The closed end of a 50 mm air cylinder needs a cap that holds 10 bar and backs up a rubber bumper. Take the face that rests on the retaining circlip as zero and measure inward. The housing is 51 mm wide down to 1.5 mm, then narrows by a 30° cone to the 50 mm bore. A 47 x 1.5 O-ring seals there. The bumper's flat back sits at 6 mm; its snap bead is 27.6 mm inside and 1.4 mm thick, and above that its bore is 32 mm.

The piston rests at 10.5 mm and may sink 1.5 mm further before it must meet metal. A 16 mm screw head stands 3 mm out of its face. Outward, the circlip leaves about 41 mm clear, and the housing ends at 4.5 mm. Pressure gives 1,963 N, and a hard stop about 7 kN. We need 1,500 a year.

This is a round part with a sealed fit, so it is turned from 6061-T6 bar in two set-ups and anodised black. A 50.7 mm flange, 1.6 mm thick, sits between circlip and cone. The 49.92 mm pilot lets the cylinder's own bore centre the cap.

The O-ring groove is 47.6 mm across its floor. The ring then stands 50.6 mm, passes through the 51 mm seat without touching, and is squeezed by 20% in the bore.

A hub with a 28 mm neck and a 30 mm lip holds the bumper. It ends at 9 mm, so the piston meets it after the allowed 1.5 mm. A recess 20 mm wide and 3.5 mm deep clears the screw head by 0.5 mm at that moment, with 9 mm of metal behind it. The 37 mm outer boss passes inside the circlip and stays 1 mm below the housing's end.

The model, in build123d:

```python
"""Rear cap."""

import math
from build123d import *

BORE = 50
LEAD_ANGLE = 30  # lead-ins that a seal passes
LEAD_SLOPE = math.tan(math.radians(LEAD_ANGLE))
EDGE = 0.5  # chamfer on the hub's lip
CAP_SEAT_D = 51  # wider than the cap's O-ring and the piston seal, which pass the circlip groove untouched
CAP_D = CAP_SEAT_D - 0.3  # the flange, held between the circlip and the seat's cone
CAP_FLANGE = 1.6
CAP_PILOT_D = BORE - 0.08  # the cylinder's own bore centres the cap
CAP_PILOT_Z = CAP_FLANGE + (CAP_D - CAP_PILOT_D) / 2 / LEAD_SLOPE
CAP_T = 6
CAP_LEAD = 0.5
BOSS_D = 37
BOSS_R = 1
REAR_BOSS_H = 3.5
CENTRE_MARK_D = 2
CAP_GROOVE_D = 47.6  # the O-ring stands 50.6 across, and the bore squeezes it by 20%
CAP_GROOVE_W = 2
CAP_GROOVE_Z = 2.8
NECK_D = 28  # the bumper snaps in here
NECK_H = 1.5
LIP_D = 30
HUB_H = 3
HEAD_ROOM_D = 20  # for the piston screw
HEAD_ROOM_DEPTH = 3.5
BASE = (Align.CENTER, Align.CENTER, Align.MIN)
HEAD = (Align.CENTER, Align.CENTER, Align.MAX)


def rim(builder, d, z):
    """The circular edge of diameter d at height z."""
    circles = builder.edges().filter_by(GeomType.CIRCLE)
    return circles.filter_by(lambda e: abs(2 * e.radius - d) < 1e-3 and abs(e.arc_center.Z - z) < 1e-3)


def half_section(*points):
    """A sketch through (diameter, height) points, to revolve about Z."""
    with BuildSketch(Plane.XZ) as section:
        with BuildLine():
            Polyline([(d / 2, z) for d, z in points], close=True)
        make_face()
    return section.sketch


def ring_section(inner_d, outer_d, z, width):
    """Section of a groove or a plain ring, from height z up."""
    return half_section((inner_d, z), (outer_d, z), (outer_d, z + width), (inner_d, z + width))


def cap_blank(boss_h):
    """The turned outside: boss, flange, pilot with its O-ring groove, and the hub for the bumper."""
    with BuildPart() as cap:
        revolve(half_section((0, -boss_h), (BOSS_D, -boss_h), (BOSS_D, 0), (CAP_D, 0), (CAP_D, CAP_FLANGE),
                             (CAP_PILOT_D, CAP_PILOT_Z), (CAP_PILOT_D, CAP_T - CAP_LEAD), (CAP_PILOT_D - 2 * CAP_LEAD * LEAD_SLOPE, CAP_T),
                             (NECK_D, CAP_T), (NECK_D, CAP_T + NECK_H), (LIP_D, CAP_T + NECK_H), (LIP_D, CAP_T + HUB_H), (0, CAP_T + HUB_H)), Axis.Z)
        revolve(ring_section(CAP_GROOVE_D, CAP_D, CAP_GROOVE_Z, CAP_GROOVE_W), Axis.Z, mode=Mode.SUBTRACT)
        fillet(rim(cap, BOSS_D, -boss_h), BOSS_R)
        chamfer(rim(cap, LIP_D, CAP_T + HUB_H), EDGE)
    return cap.part


with BuildPart() as cap:
    add(cap_blank(REAR_BOSS_H))
    with Locations((0, 0, CAP_T + HUB_H)):
        Cylinder(HEAD_ROOM_D / 2, HEAD_ROOM_DEPTH, align=HEAD, mode=Mode.SUBTRACT)
    with Locations((0, 0, -REAR_BOSS_H)):
        Cone(CENTRE_MARK_D / 2, 0, CENTRE_MARK_D / 2, align=BASE, mode=Mode.SUBTRACT)

result = cap.part
```
